Needed: the finger piece of an index plunger on a toolroom grinding fixture. The user pulls it out 5 mm against a spring, turns it 90 degrees and lets it settle into a parked position. Heights count outward along the plunger, from the shoulder at the end of its stem.

- Stem: a 4.4 mm shoulder at height 0, with an M4 stud 5.5 mm long beyond it.
- Guide bush: 10 mm across, its top at -1 mm when the plunger is seated. The knob must never rest on it, or the plunger would not seat fully.
- The fixture's flat surface lies at -13.5 mm. Fingertips need at least 15 mm between it and the face they pull on.
- Pull: up to 25 N, with oily fingers.
- Coolant and grinding grit.
- 300 a year, in small batches.

Oily fingers have to pull with 25 N and then twist, so the knob needs an edge to hook behind and a rough rim.

The head is 17 mm across and 7 mm high, knurled for the twist. Under it is a neck 10 mm across and 3 mm high, the same width as the bush below. The head therefore overhangs by 3.5 mm all round, and its underside stands 13.5 + 3 = 16.5 mm above the fixture's surface.

The neck's end sits on the stem's shoulder, which keeps it 1 mm off the bush while the plunger is seated. The M4 thread is 6.6 mm deep for a 5.5 mm stud, so the knob tightens on the shoulder before the stud runs out of thread. The core hole goes on to 8.7 mm to give the tap room, and stays closed at the top against coolant.

The load is small, so free-cutting steel serves. It is turned from bar and phosphated.

The model, in CadQuery:

```python
"""Knob."""

import cadquery as cq

M2, M3, M4, M5, M6, M8 = 2, 3, 4, 5, 6, 8
PITCH = {M2: 0.4, M3: 0.5, M4: 0.7, M5: 0.8, M6: 1, M8: 1.25}  # ISO 261 coarse
CORE = {M2: 1.6, M3: 2.5, M4: 3.3, M5: 4.2, M6: 5, M8: 6.8}
RUN_OUT = 3  # pitches of core hole under a blind thread
EDGE = 0.5
BUSH_D = 10
KNOB_D = 17
KNOB_H = 7
KNOB_NECK = 3
KNOB_THREAD = 6.6


def tapped_hole(body, face, size, depth):
    body = body.faces(face).workplane().hole(size, depth)
    return body.faces(face).workplane().hole(CORE[size], depth + RUN_OUT * PITCH[size])


knob = (
    cq.Workplane("XY", origin=(0, 0, KNOB_NECK))
    .circle(KNOB_D / 2)
    .extrude(KNOB_H)  # knurled
    .edges("%CIRCLE")
    .chamfer(EDGE)
)
knob = knob.union(cq.Workplane("XY").circle(BUSH_D / 2).extrude(KNOB_NECK))
knob = tapped_hole(knob, "<Z", M4, KNOB_THREAD)

result = knob
```
